This part closes the rear of a hollow-shaft servo motor in a robot joint, holds the rear bearing and carries the brake. Datum: the motor housing's end face, z outward.

Neighbours:
- Housing: Ø88 outside, Ø76 bore, four M3 threads on Ø82, the first at 45°.
- Bearing: Ø42 × 7, from z = −2 to 5. Its outer ring must slide as the shaft warms. A wave spring, 2 mm high, pushes it inward with 100 N.
- Brake, 1.5 N·m: seated at z = 11, centred by a Ø38 spigot 1.5 long, three M3 screws on Ø53, the first at 0°.
- A Ø33.6 spacer turns in the middle.
- The winding's socket, 10 × 13 with corners of 1.5 mm radius, comes through 36 mm from the axis, at 180°.
- An M4 earth screw sits at 37 mm, −90°; an M4 pillar for a cable clip at 35 mm, −29°.

Two motors per robot make 600 a year.

Bearing and brake must both run true to the housing, which makes this a lathe part. I turn it from 6061-T6 bar, with the spigot and both bores in one chucking.

A spigot of 75.92 mm, 3 mm long, centres it in the housing. The body is Ø88 and 11 mm thick, which puts the brake at its height. The bearing's bore is 42.02 mm, so the outer ring slides. It ends in a shoulder at z = 7, where the spring finds its 2 mm. Beyond that a 38 mm bore takes the brake's spigot and clears the turning spacer by 2.2 mm.

The threads for brake, earth and pillar are 7.5 mm deep. They stay blind in the 11 mm body, so no chips or screw ends reach the winding.

A milled window of 12 × 15 mm lets the winding's socket through with 1 mm on each side and 0.8 mm at the corners. It leaves 1.7 mm of rim at its outer corners, which is enough because no screw pulls there.

The part in build123d (millimetres):

```python
"""End shield. Here z runs from the motor's front flange: the housing's end face, the datum, lies at z = 76."""

import math
from collections import namedtuple
from build123d import *

PITCHES = {2.5: 0.45, 3: 0.5, 4: 0.7, 5: 0.8, 6: 1.0, 8: 1.25, 10: 1.5, 12: 1.75}
CLEAR = {2.5: 2.9, 3: 3.4, 4: 4.5, 5: 5.5, 6: 6.6, 8: 9, 10: 11}  # through holes
SLIP = 0.02
MOTOR_D = 88
MOTOR_END = 76
SHIELD_END = 87
STATOR_D = 76
REAR_BEARING = (30, 42, 7)
REAR_BEARING_Z = 74
SPRING_H = 2
SHIELD_PCD = 82
BRAKE_PCD = 53
POST_R = 36
CASE_PILOT = (38, 1.5)
SHIELD_EARTH = (0, -37)
POST_ANGLE = 180
PILLAR_R = 35
PILLAR_ANGLE = -29


def polar(r, degrees):
    return (r * math.cos(math.radians(degrees)), r * math.sin(math.radians(degrees)))


def circle(pcd, count, first=0):
    return [polar(pcd / 2, first + 360 * k / count) for k in range(count)]


def up(z, x=0, y=0):
    return Plane((x, y, z), (1, 0, 0), (0, 0, 1))


def outline(points, plane=Plane.XY, r=0):
    """A polygon, its corners rounded by r."""
    with BuildSketch(plane) as sketch:
        with BuildLine():
            Polyline(*points, close=True)
        make_face()
        if r:
            fillet(sketch.vertices(), r)
    return sketch.sketch


def half_section(points):
    """(radius, z) corners, to be revolved about Z."""
    return outline(points, Plane.XZ)


Cut = namedtuple("Cut", "kind name plane spots size depth more", defaults=[None])
CENTRE = [(0, 0)]


def drilled(name, plane, spots, d, depth):
    return Cut("drill", name, plane, spots, d, depth)


def tapped(name, plane, spots, thread, depth, pitch=None):
    return Cut("tap", name, plane, spots, thread, depth, pitch or PITCHES[thread])


def pocket(name, plane, length, width, r, depth, spots=CENTRE):
    return Cut("pocket", name, plane, spots, (length, width), depth, r)


def tap_drill(cut):
    return math.floor((cut.size - cut.more) * 20 + 0.501) / 20


def tap_room(cut):
    return 2 * cut.more


def cutter(cut):
    """The metal that one feature takes away, below z = 0."""
    if cut.kind in ("face", "pocket"):
        shape = Solid.make_box(*cut.size, cut.depth, Plane((-cut.size[0] / 2, -cut.size[1] / 2, -cut.depth)))
        return shape.fillet(cut.more, shape.edges().filter_by(Axis.Z)) if cut.more else shape
    r, z = cut.size / 2, -cut.depth
    if cut.kind == "tap":
        core, floor = tap_drill(cut) / 2, z - tap_room(cut)
        points = [(0, 0), (r, 0), (r, z), (core, z), (core, floor), (0, floor - 0.364 * core)]
    elif cut.kind == "drill":
        points = [(0, 0), (r, 0), (r, z), (0, z - 0.364 * r)]
    elif cut.kind == "ream":
        points = [(0, 0), (r, 0), (r, z), (r - 0.1, z), (r - 0.1, z - 0.6), (0, z - 0.6 - 0.364 * (r - 0.1))]
    elif cut.kind == "cone":
        points = [(0, 0), (r, 0), (0, z)]
    elif cut.kind == "neck":
        points = [(r - 0.5, 0), (cut.more / 2, 0), (cut.more / 2, z), (r, z), (r, -0.5)]
    elif cut.kind == "side_groove":
        points = [(r, 0), (cut.more / 2, 0), (cut.more / 2, z), (r, z)]
    elif cut.kind == "groove":
        points = [(r - cut.more / 2, 0), (r + cut.more / 2, 0), (r + cut.more / 2, z), (r - cut.more / 2, z)]
    elif cut.kind == "bore" and cut.more[1]:
        points = [(0, 0), (r + cut.more[1], 0), (r, -cut.more[1]), (r, z), (0, z)]
    else:
        points = [(0, 0), (r, 0), (r, z), (0, z)]
    return Solid.revolve(Face(Wire.make_polygon([(x, 0, h) for x, h in points])), 360, Axis.Z)


def machine(cuts):
    """Takes the features out of the part that is being built."""
    for cut in cuts:
        tool = cutter(cut)
        add([tool.moved(cut.plane.location * Pos(*spot)) for spot in cut.spots], mode=Mode.SUBTRACT)


def turned(profile):
    outside, inside = profile
    return half_section(outside + (inside or [(0, outside[0][1]), (0, outside[-1][1])])[::-1])


def stepped(*steps, lead=0.5, inside=False):
    """A turned outline from (diameter, from, to) steps, with a lead-in on every edge that stands out."""
    points, way = [], 1 if inside else -1
    for k, (d, z0, z1) in enumerate(steps):
        for other, z, inward in ((k - 1, z0, 1), (k + 1, z1, -1)):
            drop = (steps[other][0] - d) * way / 2 if 0 <= other < len(steps) else 2
            edge = (d / 2 + way * lead if drop > lead + 0.3 else steps[other][0] / 2, z)
            points += [edge, (d / 2, z + inward * lead)][::inward] if drop > 0 else [(d / 2, z)]
    return list(dict.fromkeys(points))


REAR_BEARING_END = REAR_BEARING_Z + REAR_BEARING[2]
SHIELD_HOLES = circle(SHIELD_PCD, 4, 45)
BRAKE_HOLES = circle(BRAKE_PCD, 3)
SPRING_SEAT, STATOR_POST, PILLAR = REAR_BEARING_END + SPRING_H, polar(POST_R, POST_ANGLE), polar(PILLAR_R, PILLAR_ANGLE)
END_SHIELD = (stepped((STATOR_D - 0.08, MOTOR_END - 3, MOTOR_END), (MOTOR_D, MOTOR_END, SHIELD_END)),
              stepped((REAR_BEARING[1] + SLIP, MOTOR_END - 3, SPRING_SEAT), (CASE_PILOT[0], SPRING_SEAT, SHIELD_END), inside=True))
END_SHIELD_CUTS = [drilled("screws", up(SHIELD_END), SHIELD_HOLES, CLEAR[3], SHIELD_END - MOTOR_END + 1), tapped("brake", up(SHIELD_END), BRAKE_HOLES, 3, 7.5),
                   pocket("stator's socket", up(SHIELD_END), 12, 15, 3, SHIELD_END - MOTOR_END + 3.5, [STATOR_POST]), tapped("earth and pillar", up(SHIELD_END), [SHIELD_EARTH, PILLAR], 4, 7.5)]

with BuildPart() as shield:
    revolve(turned(END_SHIELD), Axis.Z)
    machine(END_SHIELD_CUTS)

result = shield.part
```
